This shell is the face of a round WiFi camera head and holds its optics and main board. Positions are in mm from the head's centre: across, up, and ahead of the upright seam.

- Rear shell: oval seam 78.4 x 82. Its screw tubes end 10 ahead, at (±25.5, -19), with 4.3 mm sockets 1 deep. A barb at the crown, 6 wide, hangs 0.6 below 37 up; its back is 3.4 behind the seam. Inside the seam runs a rebate for a lip, 1.7 deep and 76.4 x 80 across, that stops 7.6 above and below the ear axis.
- Window: oval 71.7 x 41.7, 1.5 thick, with 2 mm pegs at ±27 across. Lens and lamps need 35 mm clear behind it.
- Main board: front face 15 ahead; holes at (±21, 15) and (±21, -9). Lamp board: 25.5 ahead; holes at (±21, 0).
- microSD card, 11 x 1, enters from below, 15.7 ahead.
- Microphone 4 x 1.5 at (-17, -20); reset button at (17, -20).
- A visor sweeps at 41.6 radius on ear stems with 9.3 mm journals. Keys on the stems, 2 wide and reaching 5.8 from the axis, end its travel of 75°. The right stem carries a 7 x 1.5 O-ring.
- Neck post: 9 mm thick, enters from below. The head tilts on it about its own centre, 50° up and 10° down.
- Yearly need: 50,000.

Everything that must line up with the lens hangs on this one piece, so the bosses for both boards are moulded into it. It is ABS, injection moulded and drawn forward, with 2 mm walls and an outer radius of 41 mm that leaves the visor 0.6 mm.

The window lies in a recess, 0.5 mm below the skin. The recess would cut right through a 2 mm wall, so the shell is stepped inward there and about 1.5 mm remains behind the window. A 35 mm opening clears lens and lamps.

A tab at the crown reaches behind the seam, and its eye takes the barb. Two bosses nest in the rear's sockets. The ears are half bores of 9.6 mm.

The card slot is 12.6 x 2.6 mm, with a notch for a fingernail. A slide from below forms the slot. The tab's eye is at the crown, out of that slide's reach, so a lifter in the core forms it and draws down into the head. The microphone sits in a moulded socket behind a 1.5 mm hole, and a short tube leads a pin to the reset button.

The model, in build123d:

```python
"""Head front."""

import functools
import math
from build123d import *

SIDES = (1, -1)  # right, left
DRAFT = 1.0
BOSS_DRAFT = 0.9
RIB_DRAFT = 0.7
LEAST_DRAFT = 0.6
RUNNING_PLAY = 0.15
LEAD_IN = 0.3
PILOT_D = 1.6
PILOT_DEPTH = 5.4
BOSS_D = 4.1
SPIGOT = 1.0
EAR_NECK_D, EAR_BORE_D = 7.0, 9.6
VISOR_RANGE = (0, 75)
HEAD_HALF_WIDTH, HEAD_R, HEAD_WALL = 39.2, 41.0, 2.0
LIP_HEIGHT, LIP_INSET = 1.5, 1.1
CATCH_Z, CATCH_TAB, CATCH_Y, BARB = 37.0, (10.4, 1.4), -3.4, (6.0, 1.7, 0.6)  # holds the crown shut; the tab's width and thickness, the barb's width, length and bite
HEAD_SCREW_X, HEAD_SCREW_Z, HEAD_JOINT_Y = 25.5, -19.0, 10.0
SLOT_WIDTH, SLOT_TOP, SLOT_CORNER, SLOT_FRONT = 11.6, -19.4, 3.5, 12.5
EAR_PAD_X = 34.2
EAR_LAND_X = 35.3
EAR_KEY_X = 37.4
KEY_WIDTH, KEY_REACH = 2.0, 5.8
WINDOW = (36.6, 21.6)  # half axes of the oval
WINDOW_RIM, WINDOW_BACKING = (37.4, 23.4), (37.9, 25.0)
WINDOW_SINK, WINDOW_THICK, BACKING_INSET = 0.5, 1.5, 3.6
WINDOW_PEG_X, WINDOW_PEG_D = 27.0, 2.0
LAMP_OPENING_D = 35.0
NOTCH_X, NOTCH_Z, NOTCH_D = 17.0, -20.0, 1.5  # sound inlet on the left, reset hole on the right
CARD_SLOT, CARD_Y, NAIL_NOTCH = (12.6, 2.6), 15.7, (6.0, 3.4)  # for a microSD card, 11 x 1
MAIN_BOARD_Y, LAMP_BOARD_Y = 15.0, 25.5  # front faces
MAIN_BOARD_HOLES = ((21, 15), (-21, 15), (21, -9), (-21, -9))
LAMP_BOARD_SCREWS = 42.0
MIC_D, MIC_THICK, MIC_Y = 4.0, 1.5, 22.5
ON_BASE = (Align.CENTER, Align.CENTER, Align.MIN)
BODY_FRAME = (Vector(1, 0, 0), Vector(0, 0, 1), Vector(0, 1, 0))  # across, up, and the way that the halves part
LEG_FRAME = (Vector(0, 1, 0), Vector(0, 0, 1), Vector(1, 0, 0))


def tan(degrees):
    return math.tan(math.radians(degrees))


def both_sides(half):
    """The symmetric outline of which these corners are the right half."""
    return [*half, *((-x, z) for x, z in reversed(half))]


def counterclockwise(corners):
    area = sum(p[0] * q[1] - p[1] * q[0] for p, q in zip(corners, [*corners[1:], corners[0]]))
    return list(corners if area > 0 else reversed(corners))


def slab(outline, side, frame="body", draft=DRAFT, start=0.0, reach=30.0, corner=0.0):
    """A drafted prism on an outline in the parting plane, that runs out on that side."""
    across, up, way = BODY_FRAME if frame == "body" else LEG_FRAME
    plane = Plane(way * side * start, x_dir=across, z_dir=way * side)
    corners = counterclockwise([(u, v * plane.y_dir.dot(up)) for u, v in outline])
    with BuildPart() as prism:
        with BuildSketch(plane) as sketch:
            Polygon(*corners, align=None)
            if corner:
                fillet(sketch.vertices(), corner)
        extrude(amount=reach - start, taper=draft)
    return prism.part


def span(u0, u1, v0, v1):
    return [(u0, v0), (u1, v0), (u1, v1), (u0, v1)]


def turned(profile, arc=360, centre=(0, 0, 0), seam=(0, 0, 1)):
    """A profile of (x, radius) corners, turned about an axis along x."""
    with BuildPart() as body:
        with BuildSketch(Plane(centre, x_dir=(1, 0, 0), z_dir=Vector(1, 0, 0).cross(Vector(seam)))):
            with BuildLine():
                Polyline(*profile, close=True)
            make_face()
        revolve(axis=Axis(centre, (1, 0, 0)), revolution_arc=arc)
    return body.part


def seam_lead_in(plane, diameter, length):
    """Bevels both edges of a bore that the seam splits, along the plane's z; the seam lies along its x."""
    reach = diameter / 2 + LEAD_IN
    with BuildPart() as bevel:
        with BuildSketch(plane):
            Polygon((reach, 0), (0, 2 * reach), (-reach, 0), (0, -2 * reach), align=None)
            Rectangle(2 * reach, diameter / 2, mode=Mode.INTERSECT)
        extrude(amount=length)
    return bevel.part


def bosses(joints, length, mode=Mode.ADD):
    with Locations(*(Location(j) * Rot(180, 0, 0) for j in joints)):
        Cone(BOSS_D / 2, BOSS_D / 2 + length * tan(BOSS_DRAFT), length, align=ON_BASE, mode=mode)


def pilot_holes(joints, depth=PILOT_DEPTH, diameter=PILOT_D):
    """Drafted, and of the pilot's size halfway down the thread."""
    mouth = diameter / 2 + PILOT_DEPTH / 2 * tan(DRAFT)
    with Locations(*(Location(j) * Rot(180, 0, 0) for j in joints)):
        Cone(mouth, mouth - depth * tan(DRAFT), depth, align=ON_BASE, mode=Mode.SUBTRACT)


def joints_along_y(places, y, way=-1):
    return [Plane((x, y, z), x_dir=(1, 0, 0), z_dir=(0, way, 0)) for x, z in places]


HEAD_JOINTS = joints_along_y([(s * HEAD_SCREW_X, HEAD_SCREW_Z) for s in SIDES], HEAD_JOINT_Y - SPIGOT)
MAIN_BOARD_JOINTS = joints_along_y(MAIN_BOARD_HOLES, MAIN_BOARD_Y)
LAMP_BOARD_JOINTS = joints_along_y([(s * LAMP_BOARD_SCREWS / 2, 0) for s in SIDES], LAMP_BOARD_Y)


@functools.cache
def spheroid(half_width, radius, side):
    """A spheroid about x, flat at its poles; its seam lies away from that side."""
    with BuildPart() as body:
        with BuildSketch(Plane((0, 0, 0), x_dir=(1, 0, 0), z_dir=(0, 0, -side))):
            Ellipse(half_width, radius)
            Rectangle(2 * half_width - 0.1, 2 * radius, align=(Align.CENTER, Align.MIN), mode=Mode.INTERSECT)
        revolve(axis=Axis.X)
    return body.part


def ball(depth, side):
    """The head's outer form, less that depth."""
    return spheroid(HEAD_HALF_WIDTH - depth, HEAD_R - depth, side)


@functools.cache
def oval_cone(half_x, half_z):
    """The cone from the head's centre through an oval on its face."""
    spread_x = half_x / (HEAD_R * math.sqrt(1 - (half_x / HEAD_HALF_WIDTH) ** 2))
    spread_z = half_z / math.sqrt(HEAD_R ** 2 - half_z ** 2)
    with BuildPart() as cone:
        for y in (4, HEAD_R + 3):
            with BuildSketch(Plane.XZ.offset(-y)):
                Ellipse(spread_x * y, spread_z * y)
        loft(ruled=True)
    return cone.part


@functools.cache
def ear_bores():
    """The pivot bores of the visor, with the O-ring's shoulder and the sectors that end the keys' travel."""
    swing = (VISOR_RANGE[1] - VISOR_RANGE[0]) / 2
    flank, tip, land = KEY_WIDTH / 2 + 0.02, 2 * KEY_REACH, EAR_NECK_D / 2 + RUNNING_PLAY
    corners = [Vector(flank, 2).rotate(Axis.Z, -swing), Vector(flank, tip).rotate(Axis.Z, -swing)]
    with BuildPart() as bores:
        add(turned([(EAR_PAD_X - 0.5, 0), (EAR_PAD_X - 0.5, land), (EAR_LAND_X, land), (EAR_LAND_X, EAR_BORE_D / 2), (HEAD_HALF_WIDTH + 1, EAR_BORE_D / 2), (HEAD_HALF_WIDTH + 1, 0)]))
        add(seam_lead_in(Plane((EAR_LAND_X, 0, 0), x_dir=(0, 0, 1), z_dir=(1, 0, 0)), EAR_BORE_D, EAR_KEY_X - EAR_LAND_X))
        with BuildSketch(Plane.YZ.offset(EAR_KEY_X - 0.2)):
            with PolarLocations(0, 2):
                Polygon(*both_sides([(c.X, c.Y) for c in corners]), align=None)
            Circle(KEY_REACH + 0.25, mode=Mode.INTERSECT)
        extrude(amount=HEAD_HALF_WIDTH + 1.2 - EAR_KEY_X)
        mirror(about=Plane.YZ)
    return bores.part


@functools.cache
def neck_slot(side):
    """The way of the neck post through the front (1) or rear (-1) shell."""
    if side < 0:
        return slab(span(-SLOT_WIDTH / 2, SLOT_WIDTH / 2, -HEAD_R - 8, SLOT_TOP), -1, draft=LEAST_DRAFT, start=-1, reach=HEAD_R, corner=SLOT_CORNER)
    with BuildPart() as notch:
        with BuildSketch(Plane.XY.offset(-HEAD_R - 2)) as sketch:
            half = SLOT_WIDTH / 2
            Polygon(*both_sides([(half, -LIP_HEIGHT - 1), (half - SLOT_FRONT * tan(DRAFT), SLOT_FRONT)]), align=None)
            fillet(sketch.vertices().group_by(Axis.Y)[-1], SLOT_CORNER)
        extrude(amount=9)
    return notch.part


def ear_pads(side):
    return [slab(span(s * EAR_PAD_X, s * (HEAD_HALF_WIDTH + 1), -7.4, 7.4), side, draft=-RIB_DRAFT, reach=20) for s in SIDES]


@functools.cache
def card_slot():
    with BuildPart() as slot:
        with BuildSketch(Plane.XY.offset(-HEAD_R - 2)), Locations((0, CARD_Y)):
            RectangleRounded(*CARD_SLOT, 0.5)
            RectangleRounded(*NAIL_NOTCH, 1.2, align=(Align.CENTER, Align.MIN))
        extrude(amount=10.5)
    return slot.part


@functools.cache
def catch_window():
    """The eye in the front shell's tab that the barb drops into."""
    with BuildPart() as eye:
        with Locations((0, CATCH_Y - 0.05, CATCH_Z + 0.2)):
            Box(BARB[0] + 0.4, BARB[1] + 0.6, CATCH_TAB[1] + 0.6, align=(Align.CENTER, Align.MIN, Align.MAX))
    return eye.part


def face_plug(oval, depth):
    """What lies in that oval of the face, down to that depth."""
    return oval_cone(*oval) - ball(depth, 1)


RESET_GUIDE = Plane((NOTCH_X, MAIN_BOARD_Y + 3.5, NOTCH_Z), z_dir=(0, 1, 0))  # a tube that leads a pin to the reset button

floor = WINDOW_SINK + WINDOW_THICK + 0.05
with BuildPart() as fittings:
    add(ear_pads(1))
    bosses(HEAD_JOINTS + MAIN_BOARD_JOINTS + LAMP_BOARD_JOINTS, 20)
    with Locations(Plane((-NOTCH_X, MIC_Y, NOTCH_Z), z_dir=(0, 1, 0))):  # microphone socket
        Cone(MIC_D / 2 + 1.1, MIC_D / 2 + 1.3, 12, align=ON_BASE)
    with Locations(RESET_GUIDE):
        Cone(NOTCH_D / 2 + 1.2, NOTCH_D / 2 + 1.4, 16, align=ON_BASE)
with BuildPart() as tab:
    add(slab(span(-CATCH_TAB[0] / 2, CATCH_TAB[0] / 2, CATCH_Z - CATCH_TAB[1], CATCH_Z - 0.06), 1, draft=-RIB_DRAFT, start=CATCH_Y - 2, reach=20))
    add(ball(HEAD_WALL / 2, -1), mode=Mode.INTERSECT)
    add(catch_window(), mode=Mode.SUBTRACT)
with BuildPart() as room:
    add(ball(HEAD_WALL, 1))
    add(face_plug(WINDOW_BACKING, BACKING_INSET), mode=Mode.SUBTRACT)
    add(fittings.part, mode=Mode.SUBTRACT)
with BuildPart() as lip:
    with BuildSketch(Plane.XZ.offset(LIP_HEIGHT)):
        Ellipse(HEAD_HALF_WIDTH - LIP_INSET, HEAD_R - LIP_INSET)
    extrude(amount=-LIP_HEIGHT - 7)
    for y, depth in ((-LIP_HEIGHT, 0.1), (7, 0.25)):
        with BuildSketch(Plane.XZ.offset(-y)):
            Ellipse(HEAD_HALF_WIDTH - HEAD_WALL - depth, HEAD_R - HEAD_WALL - depth)
    loft(ruled=True, mode=Mode.SUBTRACT)
    add(slab(span(-HEAD_R, HEAD_R, -8.1, 8.1), 1, start=-2, reach=8, draft=4), mode=Mode.SUBTRACT)
with BuildPart() as shell:
    add(ball(0, 1))
    split(bisect_by=Plane.XZ, keep=Keep.BOTTOM)
    add(room.part, mode=Mode.SUBTRACT)
    add([lip.part, tab.part])
    add(face_plug(WINDOW_RIM, WINDOW_SINK), mode=Mode.SUBTRACT)
    add(face_plug(WINDOW, floor), mode=Mode.SUBTRACT)
    add([ear_bores(), neck_slot(1), card_slot()], mode=Mode.SUBTRACT)
    with BuildSketch(Plane.XZ.offset(-MAIN_BOARD_Y)):
        Circle(LAMP_OPENING_D / 2)
        with Locations(*((s * NOTCH_X, NOTCH_Z) for s in SIDES)):
            Circle(NOTCH_D / 2)
        with Locations(*((s * WINDOW_PEG_X, 0) for s in SIDES)):
            Circle(WINDOW_PEG_D / 2 + 0.08)
    extrude(amount=-HEAD_R, mode=Mode.SUBTRACT)
    with Locations(Plane((-NOTCH_X, MIC_Y, NOTCH_Z), z_dir=(0, 1, 0))):
        Cylinder(MIC_D / 2 + 0.05, MIC_THICK, align=ON_BASE, mode=Mode.SUBTRACT)
        Cone(MIC_D / 2 - 0.3, NOTCH_D / 2 + 0.2, MIC_THICK + 2, align=ON_BASE, mode=Mode.SUBTRACT)
    with Locations(RESET_GUIDE):
        Cone(NOTCH_D / 2 + 0.15, NOTCH_D / 2 + 0.03, 8, align=ON_BASE, mode=Mode.SUBTRACT)
    pilot_holes(HEAD_JOINTS, 11)
    pilot_holes(MAIN_BOARD_JOINTS, 10.5)
    pilot_holes(LAMP_BOARD_JOINTS)

result = shell.part
```
